Behind the parting plane y = 0 of a toy robot's body, this half closes the shell and houses two AAA cells, up to 10.5 by 44.5 mm, lying along x at z = 20.6 and 31.3 above the soles. Contact plates 0.3 thick stand with their backs at x = ±24.4, two of them 7.6 wide at +x and one 18.3 wide at −x, each with a 2 wide tail to be bent over; a door 49.4 by 21.5 covers the cells from z = 15.2 up, with two hooks 2 deep at 3.6 to 11.2 either side of the middle and an M2 screw and nut at z = 39.5, and in a fall it passes on 100 N. The front half has screw bosses at (x, z) = (±12.7, 40.8) and (±27.7, 21.5), shares the trapping of neck, ankles and 5.4 shoulder pegs, and holds a board, back at y = −6.5, that needs backing near (17.5, 29); 200,000 a year.

The cells set the layout: their bay has its floor at y = 5.2 and opens to the back, in line with the mould's draw. The piece is injection moulded in ABS with a 2 mm skin.

- Each contact plate slides into a 0.4 mm slot behind two lips, and its tail passes through the 1.2 mm floor. A low rib parts the cells.
- The catches for the door's hooks and the pocket for the nut open toward the parting, so the core forms them and no slide is needed. The pocket, 3.92 to 3.96 mm across its flats, holds a full-size 4.00 mm nut during assembly, but M2 nuts run down to 3.82 mm and from plain flats the small ones would drop out. Two opposite flats therefore each carry a small crush rib, with 3.75 mm between the ribs at the nut's seat and 3.79 mm at its other face, so that even the smallest nut is squeezed by 0.03 to 0.07 mm.
- A post 2.4 mm across at its tip ends 0.1 mm behind the board and stops it there from bending further when a key is pressed.
- The four screws sit in wells 4.3 mm wide, open to the skin, with 2.2 mm of plastic under each head. The door's opening is 49.8 mm wide, which gives the 49.4 mm door 0.2 mm of play on each side. Between it and each side well a full web would be only 0.4 mm thick at its middle, too little to fill reliably and stand knocks. A gap 2.6 mm wide, 2.7 mm at the skin, therefore takes that middle away from the door's seat at y = 13.3 outward, and the wall left on both sides of it is at least 0.8 mm thick. The gap leads under the door's edge to the cells, so dust can get in there, but it is too narrow for a child's finger.
- A tongue 1.2 mm high along parts of the rim locates the front half.

CAD program (CadQuery, mm):

```python
"""Rear torso."""

import math
import cadquery as cq

FRONT, REAR = -1, 1
SIDES = (-1, 1)
DRAFT = 0.6
WALL = 2.0  # the torso's skin
THIN = 1.2  # the bay's floor
LIP = 0.9
LIP_HIGH = 1.2
TRAP_PLAY = 0.15  # round what the two halves of a shell trap
PASS_D = 2.2
HEAD_ROOM = 4.3
SCREW_SEAT = 2.2
NECK_X = 7
NECK_Y = (-11, 10)
PCB_T = 1.0
BELLY = [(8.1, 8, -1.5), (9.3, 16.5, -0.7), (11.4, 22.4, 0), (14.2, 26.4, 0), (18, 30.7, 0)]
CHEST = [BELLY[-1], (23.5, 30.45, 0.7), (29, 29.75, 1.6), (34.5, 28.55, 2.8), (40.1, 26.8, 4)]
YOKE = [CHEST[-1], (42.2, 22.5, 2), (42.85, 17, 0.7)]
TORSO_TOP = YOKE[-1][0]
NECK_UNDER = TORSO_TOP - WALL - TRAP_PLAY  # the top of the neck's hooks
TORSO_PLAN = {FRONT: (0.82, 2.2), REAR: (0.83, 3.2)}  # depth over half width, and fullness
TORSO_SHIFT = 3
TOP_SCREW, SIDE_SCREW = (12.7, 40.8), (27.7, 21.5)  # (x, z)
TORSO_LIPS = [(20, 32, 25.5, 32), (20, 32, 10, 17), (0, 6, 5, 12), (17.5, 22, 39, 45)]  # x and z spans
BOARD_Y = -7.5  # its front
BOARD_POST = (17.5, 29)
CELL_Z = (20.6, 31.3)
BAY_X, BAY_Z, BAY_Y, BAY_GUARD = 24.4, (15.2, 36.7), 5.2, 1.5
CONTACT_W = 7.6
CONTACT_TAIL = (2, 4.6)
CONTACT_BARB = 0.25
CONTACT_SLOT = 0.4
CONTACT_LIP = 1.2
DOOR_X = 24.7
DOOR_PLAY = 0.2
DOOR_SEAT = 13.3
DOOR_WALL = 1.6
DOOR_GAP = (0.2, 0.7)
WEB_GAP = 2.6  # between each side screw's well and the door's opening, where the web would be too thin to mould
DOOR_TAB_X = (3.6, 11.2)
DOOR_HOOK_Y = (15.5, 17.5)
DOOR_HOOK = 2
DOOR_SCREW_Z = 39.5
DOOR_EAR_Y = 14.9
DOOR_EAR_W = 10
DOOR_EAR_Z = (34.5, 41.7)
NUT_Y = 12.5
NUT_AF = 4
NUT_H = 1.6
NUT_GRIP, NUT_RIB_D = 3.75, 0.6  # between the crush ribs that hold the nut, and their diameter
SHOULDER = (28, 36.5)
SHOULDER_RISE = 16.5
PEG_D = 5.4
PEG_SQUEEZE = 0.2
PEG_LONG = 2.7
SOCKET_PAD = 9
BEAD_D = 6
BEAD_LAND = 0.4
SOCKET_LEAD = (0.6, 1)  # the funnel at the socket's mouth, under the arm's collar: width, depth
DECK_Z = 6
DECK_RISE = 0.19
ANKLE_X, ANKLE_Y, ANKLE_HOOK, ANKLE_Z, ANKLE_CAP = (8.5, 17.5), 3.6, 1.8, 11.2, 2.2  # the post that the torso traps
ANKLE_PAD = {FRONT: 5.4, REAR: 7.5}


def tan(degrees):
    return math.tan(math.radians(degrees))


def group(shapes):
    """Several solids on one workplane."""
    return cq.Workplane().newObject(list(shapes))


def lofted(at, sections):
    """A ruled loft along y about (x, z), through pairs of y and sketch."""
    sketches = [sketch.moved(cq.Location(cq.Vector(0, 0, -y))) for y, sketch in sections]
    return cq.Workplane("XZ", origin=(at[0], 0, at[1])).placeSketch(*sketches).loft(ruled=True).val()


def rod(d, start, end, draft=DRAFT):
    """A round boss or bore, d across at start, that widens by its draft toward end."""
    start = cq.Vector(start)
    way = cq.Vector(end) - start
    if draft:
        return cq.Solid.makeCone(d / 2, d / 2 + way.Length * tan(draft), way.Length, start, way)
    return cq.Solid.makeCylinder(d / 2, way.Length, start, way)


def pin(d, at, y0, y1, draft=DRAFT):
    """A rod along y at (x, z)."""
    return rod(d, (at[0], y0, at[1]), (at[0], y1, at[1]), draft)


def block(x, y, z, draft=DRAFT, r=0):
    """A box over three spans that widens by its draft from the first end of its y span to the second; r rounds it."""
    sections = []
    for place, more in zip(y, (0, abs(y[1] - y[0]) * tan(draft))):
        section = cq.Sketch().rect(abs(x[1] - x[0]) + 2 * more, abs(z[1] - z[0]) + 2 * more)
        if r:
            section = section.vertices().fillet(r + more).reset()
        sections.append((place, section))
    return lofted((sum(x) / 2, sum(z) / 2), sections)


def channel(d, at, way, y0, y1, draft=DRAFT):
    """A U-shaped channel along y, round about (x, z) and open toward way."""
    sections = [(y, cq.Sketch().slot(8, d + 2 * more, angle=90 * way[1])) for y, more in ((y0, 0), (y1, abs(y1 - y0) * tan(draft)))]
    return lofted((at[0] + 4 * way[0], at[1] + 4 * way[1]), sections)


def half(side):
    """All that lies on one side of the parting."""
    return cq.Solid.makeBox(140, 70, 140, cq.Vector(-70, min(0, 70 * side), -20))


def span(s, values):
    """The values times s: on one side, or, with SIDES, so far to both."""
    return tuple(s * v for v in values)


def paired(shape):
    """The shape on the right, and on the left."""
    return [shape, shape.mirror("YZ")]


def torso_section(z, wide, deep, dip, side):
    """Half a rounded plan. It starts past the parting, which gives the draft."""
    n = TORSO_PLAN[side][1]
    b = deep + TORSO_SHIFT
    a = wide / (1 - (TORSO_SHIFT / b) ** n) ** (1 / n)
    points = []
    for k in range(17):
        c, s = math.cos(k * math.pi / 16), math.sin(k * math.pi / 16)
        r = (abs(c) ** n + abs(s) ** n) ** (-1 / n)
        depth = b * r * s - TORSO_SHIFT
        points.append(cq.Vector(a * r * c, side * depth, z - depth * tan(dip)))
    return cq.Wire.assembleEdges([cq.Edge.makeSpline(points, parameters=list(range(17))), cq.Edge.makeLine(points[-1], points[0])])


def torso_body(side, inset=0):
    """The half torso as a solid, so far inside its skin."""
    rows = BELLY + CHEST[1:] + YOKE[1:]
    corners = [cq.Vector(0, rows[0][0]), *(cq.Vector(a, z) for z, a, dip in rows), cq.Vector(0, rows[-1][0])]
    along = [(q - p).normalized() for p, q in zip(corners, corners[1:])]
    inward = [cq.Vector(-d.y, d.x) for d in along]
    sections = []
    for (z, a, dip), m, n in zip(rows, inward, inward[1:]):
        move = (m + n) * (inset / (1 + m.dot(n)))
        sections.append(torso_section(z + move.y, a + move.x, a * TORSO_PLAN[side][0] + move.x, dip, side))
    crease, edge = len(BELLY) - 1, len(BELLY) + len(CHEST) - 2
    lofts = [
        cq.Solid.makeLoft(sections[:crease + 1]),
        cq.Solid.makeLoft(sections[crease:edge + 1]),
        cq.Solid.makeLoft(sections[edge:], True),
    ]
    return cq.Workplane().union(group(lofts)).intersect(half(side))


def torso_screws():
    return [((s * at[0], at[1]), (s * way[0], way[1])) for s in SIDES for at, way in ((TOP_SCREW, (0, 1)), (SIDE_SCREW, (1, 0)))]


def torso_lip(inner, outer, deep):
    stretches = cq.Workplane()
    for x0, x1, z0, z1 in TORSO_LIPS:
        for s in SIDES:
            stretches = stretches.union(
                cq.Workplane("XZ").center(s * (x0 + x1) / 2, (z0 + z1) / 2).rect(x1 - x0, z1 - z0).extrude(2 * deep, both=True)
            )
    rims = [torso_body(REAR, inset).faces("<Y").wires().val() for inset in (outer, inner)]
    return cq.Workplane("XZ").newObject(rims).toPending().extrude(deep).intersect(stretches)


def shoulder_axis():
    return cq.Vector(math.cos(math.radians(SHOULDER_RISE)), 0, math.sin(math.radians(SHOULDER_RISE)))


def shoulder_rod(d, start, end):
    at = cq.Vector(SHOULDER[0], 0, SHOULDER[1])
    return paired(rod(d, at + shoulder_axis() * start, at + shoulder_axis() * end, 0))


def deck(x):
    """The height of a foot's top."""
    return DECK_Z + DECK_RISE * x


def torso_openings(side):
    """Room for the neck, the ankles with their hooks and the shoulder pegs."""
    play = TRAP_PLAY - 0.05
    neck = block(span(NECK_X + play, SIDES), (side * (abs(NECK_Y[side > 0]) + TRAP_PLAY), -side * 4), (NECK_UNDER - 2, TORSO_TOP + 30))
    x = ANKLE_X[0] - play, ANKLE_X[1] + play
    ankle = block(x, (side * (ANKLE_Y + TRAP_PLAY), -side), (-30, ANKLE_Z + 1))
    hook = block((x[0] - 0.2, x[1] + 0.2), (side * (ANKLE_Y + ANKLE_HOOK + 0.3), -side), (ANKLE_Z - play, ANKLE_Z + ANKLE_CAP + 0.4))
    bead = shoulder_rod(BEAD_D + 0.5, -PEG_LONG - BEAD_LAND - 0.8, 0.1 - PEG_LONG)
    r, (wide, deep) = (PEG_D - PEG_SQUEEZE) / 2, SOCKET_LEAD
    seam = cq.Vector(0, -side, 0)
    socket = (
        cq.Workplane(cq.Plane((SHOULDER[0], 0, SHOULDER[1]), seam, seam.cross(shoulder_axis())))
        .polyline([(0, -PEG_LONG - 0.1), (r, -PEG_LONG - 0.1), (r, -deep), (r + wide, 0), (r + wide, 3), (0, 3)])
        .close()
        .revolve(360, (0, 0, 0), (0, 1, 0))
        .val()
    )
    return [neck, *paired(ankle), *paired(hook), *paired(socket), *bead]


def torso_shell(side, fittings):
    """The hollow half with what stands in it, and the seats for arms and feet."""
    x0, x1, deep = ANKLE_X[0] - 1.3, ANKLE_X[1] + 1.3, ANKLE_PAD[side]
    ends = []
    for y, m in ((0, 0), (side * deep, deep * tan(DRAFT))):
        corners = [(x0 + m, y, deck(x0 + m) + m), (x1 - m, y, deck(x1 - m) + m), (x1 - m, y, deck(x1) + 1.2), (x0 + m, y, deck(x0) + 1.8)]
        ends.append(cq.Wire.makePolygon([cq.Vector(*corner) for corner in corners], close=True))
    pad = cq.Solid.makeLoft(ends, True)
    post = block((x0, x1), (0, side * 20), (0, ANKLE_Z + 0.3))
    socket_pad = block((0.05 - PEG_LONG, -1.2), (0, side * 16), span(SOCKET_PAD / 2, SIDES)).moved(
        cq.Location(cq.Vector(SHOULDER[0], 0, SHOULDER[1]), cq.Vector(0, 1, 0), -SHOULDER_RISE)
    )
    inside = fittings.union(group(paired(post) + paired(socket_pad))).intersect(torso_body(side, 1.2))
    return (
        torso_body(side)
        .cut(torso_body(side, WALL))
        .union(inside)
        .union(group(paired(pad)))
        .cut(group(torso_openings(side)))
    )


def contact_spans():
    """Side and z span of each contact's recess."""
    w = CONTACT_W / 2 + CONTACT_BARB - 0.075
    return [(1, (z - w, z + w)) for z in CELL_Z] + [(-1, (CELL_Z[0] - w, CELL_Z[1] + w))]


def bay_pocket():
    """The room for the cells, and at each end the contacts' slots behind their lips."""
    deep = BAY_Y, 40
    pockets = [block(span(BAY_X - BAY_GUARD, SIDES), deep, BAY_Z)]
    for s, (z0, z1) in contact_spans():
        pockets += [
            block(span(s, (BAY_X - 3, BAY_X - 0.2)), deep, (z0 + CONTACT_LIP, z1 - CONTACT_LIP)),
            block(span(s, (BAY_X - CONTACT_SLOT, BAY_X)), deep, (z0, z1)),
        ]
    return pockets


def door_rebate():
    """The door bears on its four corners and its lug, and so has room to swing."""
    rebate = block(span(DOOR_X + DOOR_PLAY, SIDES), (DOOR_SEAT, 40), (BAY_Z[0] - DOOR_GAP[0], BAY_Z[1] + DOOR_GAP[1]), r=1)
    lug = block(span(DOOR_EAR_W / 2 + DOOR_PLAY, SIDES), (DOOR_EAR_Y, 40), (DOOR_EAR_Z[0] - DOOR_PLAY, TORSO_TOP + 5), r=1)
    return [rebate, lug]


def torso_channels():
    return [channel(HEAD_ROOM, at, way, SCREW_SEAT, 40) for at, way in torso_screws()]


def rear_pockets():
    """The catches of the door's tabs and the nut's seat, open toward the parting."""
    catches = [block(span(s, (DOOR_TAB_X[0] - 0.3, DOOR_TAB_X[1] + 0.3)), (DOOR_HOOK_Y[1] + 0.1, 0), (BAY_Z[0] - DOOR_HOOK - 0.1, BAY_Z[0] + 0.1)) for s in SIDES]
    sections = [
        (y, cq.Sketch().regularPolygon(af / 2 / math.cos(math.pi / 6), 6, angle=30))
        for y, af in ((NUT_Y, NUT_AF - 0.08), (NUT_Y - NUT_H, NUT_AF - 0.04), (-1, NUT_AF + 0.3))
    ]
    nut = cq.Workplane(obj=lofted((0, DOOR_SCREW_Z), sections))
    flat = math.cos(math.pi / 6), -math.sin(math.pi / 6)  # (x, z)
    for reach in span((NUT_GRIP + NUT_RIB_D) / 2, SIDES):  # a crush rib on each of two opposite flats
        nut = nut.cut(pin(NUT_RIB_D, (reach * flat[0], DOOR_SCREW_Z + reach * flat[1]), NUT_Y + 0.1, NUT_Y - NUT_H - 0.5, -DRAFT))
    return [*catches, nut.val()]


fittings = cq.Workplane().union(group([
    *(channel(HEAD_ROOM + 2, at, way, 0, 30) for at, way in torso_screws()),
    block(span(DOOR_X + 1.3, SIDES), (BAY_Y - THIN, 30), (BAY_Z[0] - DOOR_WALL, BAY_Z[1] + DOOR_WALL), r=1),
    block(span(DOOR_EAR_W / 2 + DOOR_WALL, SIDES), (NUT_Y - NUT_H - 0.3, 30), (BAY_Z[1], TORSO_TOP)),
]))

torso = torso_shell(REAR, fittings)
torso = torso.cut(group(door_rebate())).cut(group(bay_pocket()))
torso = torso.union(block((-15, 15), (BAY_Y + 2.2, BAY_Y - 0.5), (sum(CELL_Z) / 2 - 0.6, sum(CELL_Z) / 2 + 0.6), draft=5))  # parts the cells
torso = torso.union(pin(2.4, BOARD_POST, BOARD_Y + PCB_T + 0.1, BAY_Y - 0.5))  # backs the board behind the keys
torso = torso.cut(group(rear_pockets())).cut(group(torso_channels()))
x, z = SIDE_SCREW
torso = torso.cut(group(block(span(s, (DOOR_X, x)), (DOOR_SEAT, 40), (z - WEB_GAP / 2, z + WEB_GAP / 2)) for s in SIDES))  # takes the thin webs away
torso = torso.cut(group(pin(PASS_D, at, -1, SCREW_SEAT + 1, 0) for at, way in torso_screws()))
way = PASS_D / 2 + 0.1  # a slot, in which the loosened screw's tip rises as the door swings
torso = torso.cut(block((-way, way), (NUT_Y - 1, DOOR_EAR_Y + 1), (DOOR_SCREW_Z - way, DOOR_SCREW_Z + way + 0.7), draft=0, r=way - 0.1))
for s, (z0, z1) in contact_spans():  # the tails' ways through the floor
    z, w = (z0 + z1) / 2, CONTACT_TAIL[0] / 2 + 0.2
    torso = torso.cut(block(span(s, (BAY_X - 1, BAY_X)), (BAY_Y - THIN - 0.1, BAY_Y + 0.01), (z - w, z + w), draft=0))
torso = torso.union(torso_lip(WALL - 0.05, WALL - LIP - 0.05, LIP_HIGH))

result = torso
```
